This hub is the far ankle joint of a leg exerciser, where a calf tube, a driven strut and a foot bracket meet on one axis; 300 a year, in sight and wiped often. From the axis and the plane where the strut's bush bears sideways, the calf tube comes in square to the axis, 13 mm outboard, with an M16 × 1 thread 18 mm long that ends 9 mm short of the axis, and a 12 mm rod inside it can run 21 mm past the axis; the strut's bush, 42.2 mm bore before it is pressed into the strut, takes 5.9 mm inboard and brings 725 N. The bracket's ear turns against a face 6.5 mm inboard, on a shoulder screw of 8 mm with an M6 thread 9 mm long; an M3 stop screw sits 14 mm out, 65 degrees up from the tube's line beyond the axis, and opposite it an M6 bolt, worked from outboard, locks the ear at 16 mm with 1.8 kN on its point.

Three parts turn or lock about one axis, so I turn the hub in one piece from 6061-T6 and polish it. The body is 50 mm in diameter and 26 mm thick, which puts the calf tube in the middle of its thickness.

A journal of 42 mm, 6.5 mm long, carries the strut's bush with about 0.1 mm of play: the bush is bored 0.2 mm over the journal, and its press fit of 0.09 mm in the strut closes the bore by about as much. It is wide enough to hold the locking bolt inside it: the bolt's thread reaches 19 mm from the axis and the journal 21 mm. The bolt has 14 mm of thread at the inboard end, close to its loaded point, and a clearance hole from there outward.

The tube screws into a socket from the rim. Beyond it a 12.5 mm bore runs 21.5 mm past the axis, so the rod has room at the shortest setting. The core hole for the shoulder screw opens fully into that bore, so no thin skin is left. A shallow 8 mm recess centres the shoulder.

The model, in CadQuery:

```python
"""Far ankle hub. z runs outboard from the plane where the strut's bush bears, the calf tube comes in from -x, and y points down."""

import math
import cadquery as cq


def sin(degrees):
    return math.sin(math.radians(degrees))


def cos(degrees):
    return math.cos(math.radians(degrees))


ROD_D = 12
TUBE_D = 16
LEAD_IN = 0.5
PITCH = {3: 0.5, 4: 0.7, 5: 0.8, 6: 1, 8: 1.25, 10: 1, 12: 1, 16: 1}  # M10, M12 and M16 are fine threads
CLEARANCE = {3: 3.4, 4: 4.5, 5: 5.5, 6: 6.6, 8: 9}
CALF_TUBE_U = (-205, -9)
ANKLE_D, ANKLE_T, ANKLE_BEVEL = 50, 26, 2.5
JOURNAL_D, JOURNAL_L, ROD_ROOM = 42, 6.5, 21.5
PIVOT_D = 8
PIVOT_SEAT = 0.8
PIVOT_TAP = 11.3
PIVOT_CORE = 16  # the tap's core hole opens fully into the room for the calf rod
ANKLE_SOCKET = ANKLE_D / 2 + CALF_TUBE_U[1] + 1
LOCK_R, LOCK_ANGLE = 16, 245
LOCK_THREAD = 14
ANKLE_STOP_AT = (14, 65)
ANKLE_STOP_TAP = 7.5
BACKWARD = (-1, 0, 0)
DOWN = (0, 0, -1)


def polar(radius, angle, side=-1):
    return radius * cos(angle), -side * radius * sin(angle)


def sink(plane, d, depth):
    """A flat-bottomed hole down from the plane's origin."""
    return cq.Workplane(plane).circle(d / 2).extrude(-depth)


def core_depth(size, depth):
    return depth + 2 * PITCH[size]


def tapped(plane, size, depth, core=0):
    """A blind tapped hole down from the plane's origin, with its core hole; core is that hole's depth where it runs further."""
    return sink(plane, size, depth).union(
        sink(plane, round(size - PITCH[size], 1), core or core_depth(size, depth))
    )


side = 1

pivot = cq.Plane(origin=(0, 0, -JOURNAL_L), xDir=(1, 0, 0), normal=DOWN)
stop = cq.Plane(origin=(*polar(*ANKLE_STOP_AT, side), -JOURNAL_L), xDir=(1, 0, 0), normal=DOWN)
socket = cq.Plane(origin=(-ANKLE_D / 2, 0, ANKLE_T / 2), xDir=(0, 1, 0), normal=BACKWARD)
lock = cq.Plane(origin=(*polar(LOCK_R, LOCK_ANGLE, side), ANKLE_T), xDir=(1, 0, 0), normal=(0, 0, 1))

# the strut swings on it
journal = (
    cq.Workplane("XY")
    .circle(JOURNAL_D / 2)
    .extrude(-JOURNAL_L)
    .faces("<Z")
    .edges()
    .chamfer(LEAD_IN)
)

hub = (
    cq.Workplane("XY")
    .circle(ANKLE_D / 2)
    .extrude(ANKLE_T)
    .faces(">Z")
    .edges()
    .chamfer(ANKLE_BEVEL)
    .union(journal)
    .cut(sink(pivot, PIVOT_D, PIVOT_SEAT))  # the foot bracket turns on a shoulder screw
    .cut(tapped(pivot, 6, PIVOT_TAP, PIVOT_CORE))
    .cut(tapped(stop, 3, ANKLE_STOP_TAP))
    .cut(tapped(socket, TUBE_D, ANKLE_SOCKET))
    .cut(sink(socket, ROD_D + 0.5, ANKLE_D / 2 + ROD_ROOM))  # room for the calf rod at the shortest setting
    .cut(sink(lock, 6, ANKLE_T + JOURNAL_L))
    .cut(sink(lock, CLEARANCE[6], ANKLE_T + JOURNAL_L - LOCK_THREAD))
)

result = hub
```
